This part carries an 80 mm square servo motor on its machine and holds the front bearing and shaft seal. From the mounting face, z to the rear, it needs a 70 h7 pilot 3 mm high, four 6 mm holes on a 90 mm circle at 45 degrees, a seat for a 32 x 5 mm lip seal at z = -1 to 4, and one for a 47 x 14 mm bearing at z = 6 to 20, locked both ways; the shaft's retaining ring, 27 mm across, must pass in from the front. At z = 8 it closes a housing of 73.4 mm bore, sealed against oil mist, with four M4 threads on an 83 mm circle at 57.5 degrees and a 3 mm dowel at 32.5 degrees, 2.5 mm proud; the winding's plastic former begins at z = 28.5, the bearing brings 510 N radially and 300 N axially at 95 °C, and 20,000 are needed a year.

A flange, a deep bearing boss and ribs in one piece, 20,000 times a year, call for die casting in A380. The fits and the mating faces are turned.

The bearing seat and the spigot for the housing are cut from the rear in one setting, so they share an axis. The seat is 47.02 mm, which leaves room for retaining compound. Behind it a groove with a 15 degree wall lets a bevelled ring wedge the bearing without play.

The boss is 55 mm across and ends at z = 24, clear of the coils. Eight ribs, 5 mm high, tie its root to the spigot, because the web there is only 3 mm thick.

The throat behind the lip seal is 30.8 mm. It lets the 27 mm ring through and still leaves the seal a 0.6 mm shoulder. The M4 heads sink into counterbores 4.2 mm deep, just below the mounting face. An O-ring groove in the spigot squeezes a 1.5 mm cord by 20%.

The model, in FreeCAD:

```python
"""Front shield 80."""

import FreeCAD as App
import Part
from FreeCAD import Vector
from math import cos, radians, sin, tan

STOCK = 0.5  # on each machined face of a die casting
DRAFT_OUT = 1.5
DRAFT_IN = 3
CAST_FILLET = 0.7
LEAD_IN = 0.3
BEARING_BOND = 0.02  # the locked bearing's seat, H7: room for its retaining compound
SPIGOT_PLAY = 0.03
H7_UNDER = 0.02
GLAND_DEPTH = 1.2
GLAND_WIDTH = 2
RING_BEVEL, RING_RESERVE, RING_RELIEF = 15, 0.3, 0.15  # the bore ring wedges in a bevelled groove, short of its floor and its front wall
DOWEL_SOCKET = 3.2
DOWEL_DRILL = 2.8
DOWEL_LOOSE = 3.1
MOUTH = 0.2  # chamfer of tapped and reamed holes
PILOT_HEIGHT = 3
RECESS_Z, HUB_Z, RIB_Z, RIB_ROUND = 0.5, -2.5, -1, 0.9
TIE_ANGLE = 45 + 12.5
POCKET_ANGLE = 90 - TIE_ANGLE  # coring pockets and the dowels lie opposite the tie screws
SEAL_Z, SEAL_WIDTH = -1, 5
WEB, RIB = 3, 2.5
RELIEF_Z, BEARING_Z = 5, 6

# Standard servo flange, pilot h7
side = 80
bolt_circle, bolt_d = 90, 6
pilot_d = 70

# Front shield
flange_t, corner = 8, 4
recess_d, hub_d, seal_d, front_rib = 66, 36, 32, 2.5
tie_circle, tie_clearance, counterbore, counterbore_depth = 83, 4.5, 8, 4.2
front_seat_d, front_width = 47, 14  # bearing 6204
ring_thickness, groove_d = 1.75, 49.5  # sizes of DIN 472
front_boss_d, front_boss_z, relief_d = 55, 24, 41
throat_d, pocket_d = seal_d - 1.2, 5
front_bore = 75 - 1.6
spigot_length, spigot_wall = 5, 4.2
collar_z = BEARING_Z + front_width

ORIGIN, AXIS_Z = Vector(0, 0, 0), Vector(0, 0, 1)


def lean(height, angle):
    return height * tan(radians(angle))


def polar(radius, angle, z=0):
    return Vector(radius * cos(radians(angle)), radius * sin(radians(angle)), z)


def rounded_face(corners):
    """A flat face through (point, radius) corners; a radius of 0 leaves the corner sharp."""
    ends = []
    for i, (point, radius) in enumerate(corners):
        if not radius:
            ends.append((point, None, point))
            continue
        back = (corners[i - 1][0] - point).normalize()
        ahead = (corners[(i + 1) % len(corners)][0] - point).normalize()
        half = back.getAngle(ahead) / 2
        reach = radius / tan(half)
        middle = point + (back + ahead).normalize() * (radius / sin(half) - radius)
        ends.append((point + back * reach, middle, point + ahead * reach))
    edges = []
    for i, (start, middle, end) in enumerate(ends):
        edges.append(Part.LineSegment(ends[i - 1][2], start).toShape())
        if middle:
            edges.append(Part.Arc(start, middle, end).toShape())
    return Part.Face(Part.Wire(edges))


def turned(points, rounded=()):
    """A solid of revolution about z, through (r, z) points; the corners at the listed points are rounded."""
    corners = [(Vector(p[0], 0, p[1]), CAST_FILLET if p in rounded else 0) for p in points]
    return rounded_face(corners).revolve(ORIGIN, AXIS_Z, 360)


def reamed_hole(d, depth):
    """A blind dowel hole that goes down from z = 0, with its pilot hole and drill point."""
    pilot = DOWEL_DRILL / 2
    return turned([(0, 0), (d / 2 + MOUTH, 0), (d / 2, -MOUTH), (d / 2, -depth), (pilot, -depth), (pilot, -depth - 0.8), (0, -depth - 0.8 - lean(pilot, 20))])


def cast_rib(start, end, width, floor, top):
    """Along +x between two radii, from the level floor to the level top: drafted, rounded, and blended into its floor."""
    way, root = (1 if top > floor else -1), width / 2 + 0.15
    foot, crest = floor - 0.05 * way, root - lean(abs(top - floor), DRAFT_IN)
    half = [(root + 1, foot - way, 0), (root + 1, foot, 0), (root, foot, CAST_FILLET), (crest, top, RIB_ROUND)]
    points = [(-y, z, radius) for y, z, radius in half] + half[::-1]
    section = rounded_face([(Vector(start, y, z), radius) for y, z, radius in points])
    return section.extrude(Vector(end - start, 0, 0))


def flange_outline(z):
    """The square flange with its chamfered corners, drafted towards the front."""
    inset = lean(flange_t + STOCK - z, DRAFT_OUT)
    a = side / 2 - inset
    b = side / 2 - corner - inset * tan(radians(22.5))
    points = [(a, -b), (a, b), (b, a), (-b, a), (-a, b), (-a, -b), (-b, -a), (b, -a), (a, -b)]
    return Part.makePolygon([Vector(x, y, z) for x, y in points])


back, floor = flange_t + STOCK, RECESS_Z + WEB
hollow = front_bore / 2 - spigot_wall
tip = flange_t + spigot_length

# As bored from the front: the lip seal's seat and the throat behind it
r = seal_d / 2
seal = [(r + LEAD_IN, HUB_Z), (r, HUB_Z + LEAD_IN), (r, SEAL_Z + SEAL_WIDTH), (throat_d / 2, SEAL_Z + SEAL_WIDTH), (throat_d / 2, RELIEF_Z)]

# As bored from the rear: the locked bearing's seat, H7, and the relief that clears its inner ring
r = (front_seat_d + BEARING_BOND) / 2
seat = [(relief_d / 2, RELIEF_Z), (relief_d / 2, BEARING_Z), (r, BEARING_Z), (r, front_boss_z - 2 * LEAD_IN), (r + 2 * LEAD_IN, front_boss_z)]

# As cast, between the bearing boss and the spigot
room = [
    (front_boss_d / 2 + lean(front_boss_z + STOCK - floor, DRAFT_OUT), floor),
    (hollow - lean(tip + STOCK - floor, DRAFT_IN), floor),
]
boss_end = (front_boss_d / 2 + lean(STOCK, DRAFT_OUT), front_boss_z)
spigot_end = (hollow - lean(STOCK, DRAFT_IN), tip)

# The turned spigot that enters a bore of the housing, from its tip to the joint face, with its O-ring groove
r, gland, land = (front_bore - SPIGOT_PLAY) / 2, front_bore / 2 - GLAND_DEPTH, flange_t + (spigot_length - GLAND_WIDTH) / 2
spigot = [(r - LEAD_IN, tip), (r, tip - LEAD_IN), (r, land + GLAND_WIDTH), (gland, land + GLAND_WIDTH), (gland, land), (r, land), (r, flange_t)]

# As turned, from the flange in to the pilot's top
r, rim = (pilot_d - H7_UNDER) / 2, front_bore / 2 + 1
face = [(rim, flange_t), (rim, 0), (r, 0), (r, LEAD_IN - PILOT_HEIGHT), (r - LEAD_IN, -PILOT_HEIGHT)]

# As cast, the recess between the pilot and the hub
pilot_end = (recess_d / 2 - lean(STOCK, DRAFT_IN), -PILOT_HEIGHT)
recess = [
    (recess_d / 2 - lean(RECESS_Z + PILOT_HEIGHT + STOCK, DRAFT_IN), RECESS_Z),
    (hub_d / 2 + lean(RECESS_Z - HUB_Z, DRAFT_IN), RECESS_Z),
    (hub_d / 2, HUB_Z),
]

core = turned([*seal, *seat, boss_end, *room, spigot_end, *spigot, *face, pilot_end, *recess], [*room, *recess])

flange = Part.makeLoft([flange_outline(0), flange_outline(flange_t)], True, True)
flange = flange.cut(Part.makeCylinder(hollow + 1, flange_t + 2, Vector(0, 0, -1)))

# four ribs in the recess
rib = cast_rib(hub_d / 2 - 1, recess_d / 2 + 0.6, front_rib, RECESS_Z, RIB_Z)
ribs = [rib.rotated(ORIGIN, AXIS_Z, 45 + 90 * i) for i in range(4)]

# eight ribs round the bearing boss
rib = cast_rib(front_boss_d / 2 - 1, hollow + 1, RIB, floor, back)
ribs += [rib.rotated(ORIGIN, AXIS_Z, 45 * i) for i in range(8)]

shield = core.multiFuse([flange, *ribs]).removeSplitter()

# The bore ring's groove, from inside the seat. Its bevelled rear wall wedges the ring against the bearing.
start, groove_r = front_seat_d / 2 - RING_RESERVE, groove_d / 2
cuts = [turned([
    (start, collar_z - RING_RELIEF),
    (groove_r, collar_z - RING_RELIEF),
    (groove_r, collar_z + ring_thickness - lean(groove_r - start, RING_BEVEL)),
    (start, collar_z + ring_thickness),
])]

for i in range(4):
    cuts.append(Part.makeCylinder(bolt_d / 2, flange_t + 2, polar(bolt_circle / 2, 45 + 90 * i, -1)))
    cuts.append(Part.makeCylinder(tie_clearance / 2, flange_t + 2, polar(tie_circle / 2, TIE_ANGLE + 90 * i, -1)))
    cuts.append(Part.makeCylinder(counterbore / 2, counterbore_depth, polar(tie_circle / 2, TIE_ANGLE + 90 * i)))

# coring pockets under the housing, the fourth place left for the dowel
for i in (1, 2, 3):
    cuts.append(Part.makeCone(pocket_d / 2 - lean(back - WEB, DRAFT_IN), pocket_d / 2, back - WEB, polar(tie_circle / 2, POCKET_ANGLE + 90 * i, WEB)))
cuts.append(reamed_hole(DOWEL_LOOSE, DOWEL_SOCKET).translated(polar(tie_circle / 2, POCKET_ANGLE, flange_t)))

for tool in cuts:
    shield = shield.cut(tool)

result = shield.removeSplitter()
Part.show(result)
```
